A robot parks a spare tool, up to 10.5 kg, on a ring that stands on this plate. The ring is 70 mm outside, 36 in the bore and 14 high, centred on the plate. Four M4 × 20 countersunk screws go down through it on a 54 mm circle, at 45° to the plate's sides, and nothing loose may drop out below when the ring comes off. The tool's stem passes through the bore. Under the plate stand four legs, 15 mm square, their axes 75 mm apart one way and 85 the other, each with an M5 thread 16 deep. Their screws must not stand above the plate. 60 a year, used indoors.

With no loose nut allowed underneath, the ring's screws need threads in the plate itself. They pass 14 mm of ring and have 6 mm left, one and a half diameters of M4, so I choose 10 mm aluminium, tapped through. That thickness also takes the M5 countersinks and leaves a 103 N tool no chance to bend it.

The outline is 90 × 100 mm, which ends flush with the outer faces of the legs. Each leg screw then lies 7.5 mm from two edges, with 1.9 mm left beside its countersink. That is thin but not loaded outward.

The middle hole is 36 mm, like the ring's bore, and 7 mm of metal remains between it and the M4 threads. Laser cutting gives the outline; the holes are drilled in a jig so that ring and legs line up. The plate is tumbled.

The part in OpenSCAD (millimetres):

```openscad
// Stand top. Its underside is z = 0, and its middle lies at x = 0, y = 4.

$fn = 96;
eps = 0.01;

CLEAR = 5.5;  // ISO 273 clearance hole for M5
SUNK = 2.24;  // ISO 10642 head, in diameters

STAND_T = 10;
STAND_TOP = [90, 100];
STAND_LEG = 15;
STAND_SHIFT = 4;
REST_BORE = 36;
REST_PCD = 54;

// Places on a bolt circle.
module circle_of(pcd, count, start = 0) {
    for (k = [0 : count - 1])
        rotate(start + 360 * k / count)
            translate([pcd / 2, 0])
                children();
}

// Four places at +-x, +-y.
module grid_of(x, y) {
    for (j = [-1, 1], i = [-1, 1])
        translate([i * x, j * y])
            children();
}

// A centred plate, its upright edges rounded by r.
module block(size, t, r) {
    linear_extrude(t)
        offset(r)
            offset(delta = -r)
                square(size, center = true);
}

// Plain or tapped hole, down from z = 0.
module hole(d, depth) {
    translate([0, 0, -depth - eps])
        cylinder(d = d, h = depth + 2 * eps);
}

// Clearance hole with a countersink for ISO 10642, down from z = 0.
module sunk_hole(m, depth) {
    top = SUNK * m / 2;
    r = CLEAR / 2;
    rotate_extrude()
        polygon([
            [0, 0.3], [top + 0.3, 0.3], [r, r - top],
            [r, -depth - eps], [0, -depth - eps]
        ]);
}

module stand_legs() {
    grid_of((STAND_TOP[0] - STAND_LEG) / 2, (STAND_TOP[1] - STAND_LEG) / 2)
        children();
}

module rest_screws() {
    circle_of(REST_PCD, 4, 45)
        children();
}

translate([0, STAND_SHIFT, 0])
    difference() {
        block(STAND_TOP, STAND_T, 2);
        translate([0, 0, STAND_T]) {
            hole(REST_BORE, STAND_T);
            stand_legs() sunk_hole(5, STAND_T);
            rest_screws() hole(4, STAND_T);
        }
    }
```
